Middle section of a small steering servo's case, between top case and cover. It holds the motor, the gear pins and the position sensor. Datum: centre of the servo's bottom face, z up, mm.

- Neighbours: 40.5 x 21 outside, seams at z 4.3 and 13.2; both have a cavity with R9.3 ends centred at x ±10.
- Four M2 screws pass at (±17.8, ±8.1).
- Motor, x -10.6, enters from below: stator Ø17 to z 10.7, winding Ø13.8 to 12.1, bearing Ø5 at 11.2 to 12.7, pinion Ø4.1 to 14.6; end-plate key 2.6 wide.
- Gear 1, x -1: Ø16.3, z 13.4 to 14.3, meshes with that pinion. Pin Ø2 from z 11.1, 102 N; washer Ø5 x 0.3.
- Gear 2 turns above the motor pinion on a Ø2 pin from z 15.2; its bell is Ø7.6 inside.
- Output bearing, x 10: bore 6, z 14.7 to 17.2, 193 N.
- Sensor below it: Ø12, top z 12, shaft Ø3, M1.6 screw at x 2.
- Board top z 2.7, M1.6 screws at (5.5, ±6.4).
- Lead leaves through the cover's wall at the output end, y 0. This part's underside squeezes its rubber strain relief, whose flange is 7.6 wide at x 18.3 to 19.3.
- Sheds 5 W a quarter of the time. 3,000 a year.

Heat and bearing seats both ask for metal, so I mill this from 6061 bar: motor bore and bay from below, then the gear deck from above.

The stator is bonded into a 17.04 mm bore, so its heat goes straight into the case. Gear 2 has to turn directly above the motor pinion. A 7 mm tower over the pinion carries its pin and clears the bell by 0.3 mm all round. A window 1.5 mm high cuts into the tower, and gear 1 slides in through it sideways to reach the pinion. Its washer is sunk 0.3 mm into the deck to leave it room.

The output bearing sits on a hollow boss of 5.99 mm, so that it slides on. The 3.2 mm bore lets the sensor's shaft through. A 4 mm rib under the deck backs the middle pin and takes the sensor's screw.

Half-round lips 1 mm high locate the top case with 0.03 mm of play. Two ribs below locate the cover, and their posts take the board's screws.

The model, in CadQuery:

```python
"""Middle case."""

import cadquery as cq

LENGTH, WIDTH, HEIGHT = 40.5, 21, 26.2
CORNER_R = 1.2
LOWER_SEAM = 4.3
UPPER_SEAM = 13.2
SEAM_BREAK = 0.2
LEAD_IN = 0.3
SCREW_PITCH = (35.6, 16.2)
SCREW_HOLE_D = 2.2
MESH_3 = (0.4, 12, 36)
MESH_4 = (0.5, 11, 33)
OUTPUT_X = 10
MIDDLE_X = OUTPUT_X - MESH_4[0] * (MESH_4[1] + MESH_4[2]) / 2
MOTOR_X = MIDDLE_X - MESH_3[0] * (MESH_3[1] + MESH_3[2]) / 2
END_PLAY = 0.1
PIN_D = 2
PIN_LEAD = 0.2
MIDDLE_PIN_Z = 11.1
TOWER_PIN_L = 9.8
TOWER_PIN_Z = 15.2
WASHER_T = 0.3
WASHER_RECESS_D = 5.1
PIN_PILOT_D = 1.5
PILOT_PAST = 0.5
TOWER_D, TOWER_TOP, PINION_ROOM_D, PINION_ROOM_TOP = 7, 17.3, 4.4, 14.9
WINDOW_W, WINDOW_H = 17, 1.5  # gear 1 slides in through it, over its sunk washer
LOWER_BEARING = (6, 10, 2.5)
MOTOR_BEARING = (2, 5, 1.5)
MOTOR_BEARING_FLANGE = (6.1, 0.5)
RING_SLIDE = 0.01  # off each journal that slides into a ring which is already pressed in
OUTPUT_Z = UPPER_SEAM + WINDOW_H
ROOM_R, ROOM_SPAN = 9.3, 20  # round ends, and the distance between their centres
POCKET_R = 1.7
LIP_T, LIP_H, LIP_PLAY = 1, 1, 0.03
SKIRT_H, SKIRT_PLAY, SKIRT_START, SKIRT_GAP = 1.6, 0.05, -5, 9.6
POST_X, POST_Y, POST_D = 5.5, 6.4, 3.2  # the two posts that the board is screwed to
POSTS = [(POST_X, POST_Y), (POST_X, -POST_Y)]
BOSS_FOOT_D, BOSS_BORE_D = 6.8, 3.2
MOTOR_WALL, BAY_TOP, BAY_DECK, RIB_W = 0.9, 8.5, 11.4, 4
STATOR_TOP, COIL_ROOM_D, COIL_ROOM_TOP = 10.7, 14.4, 12.4
KEY_W, KEY_PLAY = 2.6, 0.1
STATOR_D = 17
BOND = 0.04
PLATE_Z = 2.9
PLATE_T = 1.2
PLATE_H = 2.4
KEY_R = 9.3
COIL_Z = PLATE_Z + PLATE_T
ROTOR_Z = COIL_Z + MOTOR_BEARING_FLANGE[1] - MOTOR_BEARING[2]
ROTOR_SHOULDER = 8.1
MOTOR_BEARING_Z = ROTOR_Z + ROTOR_SHOULDER
POT_Z, POT_D, POT_H, POT_PLAY = 7, 12, 5, 0.05
POT_EAR_R = 8
SMALL_SCREW_D = 1.6
SMALL_CORE_D = 1.25
POT_TAP_DEPTH, POT_DRILL_DEPTH, POST_TAP_DEPTH, POST_DRILL_DEPTH = 3.1, 3.7, 3.8, 4.4


def level(z, x=0):
    return cq.Workplane("XY", origin=(x, 0, z))


def cylinder(x, d, bottom, top):
    return level(bottom, x).circle(d / 2).extrude(top - bottom)


def lead_in(x, z, d, size=LEAD_IN, down=False):
    """Chamfers the mouth of a hole that runs up from here, or down."""
    if down:
        return cq.Workplane(obj=cq.Solid.makeCone(d / 2, d / 2 + size, size, cq.Vector(x, 0, z - size)))
    return cq.Workplane(obj=cq.Solid.makeCone(d / 2 + size, d / 2, size, cq.Vector(x, 0, z)))


def room(z, h, r=ROOM_R):
    return level(z).slot2D(ROOM_SPAN + 2 * r, 2 * r).extrude(h)


def inner(z, h):
    """The inside of the skirt and of the bay, round the two posts."""
    posts = (
        level(z)
        .pushPoints([(x, 2 * y) for x, y in POSTS])
        .slot2D(2 * POST_Y + POST_D, POST_D, 90)
        .extrude(h)
    )
    return (
        room(z, h, ROOM_R - SKIRT_PLAY - LIP_T)
        .cut(posts)
        .edges("|Z")
        .filter(lambda e: abs(e.Center().x - POST_X) < POST_D / 2 + 0.1 and abs(e.Center().y) > POST_Y + 0.1)
        .fillet(POCKET_R)
    )


def bay(z, h):
    """The electronics bay, beside the motor's wall."""
    return (
        inner(z, h)
        .cut(cylinder(MOTOR_X, STATOR_D + 2 * MOTOR_WALL, z, z + h))
        .edges("|Z")
        .edges("<X")
        .fillet(POCKET_R)
    )


def upper_bay(z, h):
    """The bay on both sides of the rib that carries the middle pin and the potentiometer's screw."""
    rib = level(z, MOTOR_X).box(OUTPUT_X - POT_D / 2 + 1 - MOTOR_X, RIB_W, h, centered=(False, True, False))
    return (
        bay(z, h)
        .cut(rib)
        .edges("|Z")
        .filter(lambda e: abs(e.Center().y) < RIB_W and e.Center().x < MIDDLE_X)
        .fillet(POCKET_R)
    )


def skirt():
    """Two ribs under the middle case, with their posts. They locate the cover, and the board is screwed against them."""
    z = LOWER_SEAM - SKIRT_H
    return (
        room(z, SKIRT_H, ROOM_R - SKIRT_PLAY)
        .cut(inner(z, SKIRT_H))
        .cut(level(z, OUTPUT_X).box(LENGTH, SKIRT_GAP, SKIRT_H, centered=(False, True, False)))
        .cut(level(z, SKIRT_START - LENGTH).box(LENGTH, WIDTH, SKIRT_H, centered=(False, True, False)))
    )


lip_r, bearing_top = ROOM_R - LIP_PLAY, MOTOR_BEARING_Z + MOTOR_BEARING[2] + END_PLAY
case = (
    level(LOWER_SEAM)
    .box(LENGTH, WIDTH, UPPER_SEAM - LOWER_SEAM, centered=(True, True, False))
    .edges("|Z")
    .fillet(CORNER_R)
    .faces("<Z or >Z")
    .edges()
    .chamfer(SEAM_BREAK)
    .union(skirt())
)

for side in (1, -1):  # half-round lips, which locate the top case
    lip = (
        cq.Workplane(cq.Plane((side * ROOM_SPAN / 2, 0, UPPER_SEAM), (0, -side, 0), (-side, 0, 0)))
        .polyline([
            (lip_r - LIP_T, 0),
            (lip_r, 0),
            (lip_r, LIP_H - LEAD_IN),
            (lip_r - LEAD_IN, LIP_H),
            (lip_r - LIP_T, LIP_H),
        ])
        .close()
        .revolve(180, (0, 0, 0), (0, 1, 0))
    )
    case = case.union(lip)

# the tower over the motor pinion carries gear 2
case = case.union(cylinder(MOTOR_X, TOWER_D, UPPER_SEAM, TOWER_TOP))

# the hollow boss carries the lower output bearing
journal = cylinder(OUTPUT_X, LOWER_BEARING[0] - RING_SLIDE, UPPER_SEAM, OUTPUT_Z + LOWER_BEARING[2])
case = (
    case
    .union(cylinder(OUTPUT_X, BOSS_FOOT_D, UPPER_SEAM, OUTPUT_Z))
    .union(journal.faces(">Z").edges().chamfer(LEAD_IN))
)

case = (
    case
    .cut(level(UPPER_SEAM, MIDDLE_X).box(WINDOW_W, WIDTH, WINDOW_H, centered=(True, True, False)))
    .cut(cylinder(MIDDLE_X, WASHER_RECESS_D, UPPER_SEAM - WASHER_T, UPPER_SEAM))
)
for x, z, mouth in ((MIDDLE_X, MIDDLE_PIN_Z, UPPER_SEAM - WASHER_T), (MOTOR_X, TOWER_PIN_Z, TOWER_TOP)):
    case = (
        case
        .cut(cylinder(x, PIN_D, z, z + TOWER_PIN_L))
        .cut(cylinder(x, PIN_PILOT_D, z - PILOT_PAST, z))
        .cut(lead_in(x, mouth, PIN_D, PIN_LEAD, down=True))
    )

# stator bore, bearing seat and the pinion's room
case = (
    case
    .cut(cylinder(MOTOR_X, STATOR_D + BOND, LOWER_SEAM, STATOR_TOP))
    .cut(lead_in(MOTOR_X, LOWER_SEAM, STATOR_D + BOND))
    .cut(cylinder(MOTOR_X, COIL_ROOM_D, LOWER_SEAM, MOTOR_BEARING_Z))
    .cut(cylinder(MOTOR_X, MOTOR_BEARING[1], LOWER_SEAM, bearing_top))
    .cut(cylinder(MOTOR_X, PINION_ROOM_D, LOWER_SEAM, PINION_ROOM_TOP))
    .cut(
        level(LOWER_SEAM, MOTOR_X).box(
            KEY_R + 1, KEY_W + KEY_PLAY, PLATE_Z + PLATE_H + END_PLAY - LOWER_SEAM, centered=(False, True, False)
        )
    )
    .cut(lead_in(MOTOR_X, MOTOR_BEARING_Z, MOTOR_BEARING[1]))
)
end_turns = (
    level(MOTOR_BEARING_Z, MOTOR_X)
    .circle(COIL_ROOM_D / 2)
    .circle(TOWER_D / 2)
    .extrude(COIL_ROOM_TOP - MOTOR_BEARING_Z)
)
case = (
    case
    .cut(end_turns)
    .cut(bay(LOWER_SEAM, BAY_TOP - LOWER_SEAM))
    .cut(upper_bay(BAY_TOP, BAY_DECK - BAY_TOP))
)

# seat of the potentiometer
case = (
    case
    .cut(cylinder(OUTPUT_X, POT_D + POT_PLAY, BAY_TOP, POT_Z + POT_H + END_PLAY))
    .cut(cylinder(OUTPUT_X, BOSS_BORE_D, BAY_TOP, HEIGHT))
    .cut(cylinder(OUTPUT_X - POT_EAR_R, SMALL_SCREW_D, BAY_TOP, BAY_TOP + POT_TAP_DEPTH))
    .cut(cylinder(OUTPUT_X - POT_EAR_R, SMALL_CORE_D, BAY_TOP, BAY_TOP + POT_DRILL_DEPTH))
)

post_holes = level(LOWER_SEAM - SKIRT_H).pushPoints(POSTS)
case = (
    case
    .cut(post_holes.circle(SMALL_SCREW_D / 2).extrude(POST_TAP_DEPTH))
    .cut(level(LOWER_SEAM - SKIRT_H).pushPoints(POSTS).circle(SMALL_CORE_D / 2).extrude(POST_DRILL_DEPTH))
    .cut(level(0).rarray(*SCREW_PITCH, 2, 2).circle(SCREW_HOLE_D / 2).extrude(HEIGHT))
)

result = case
```
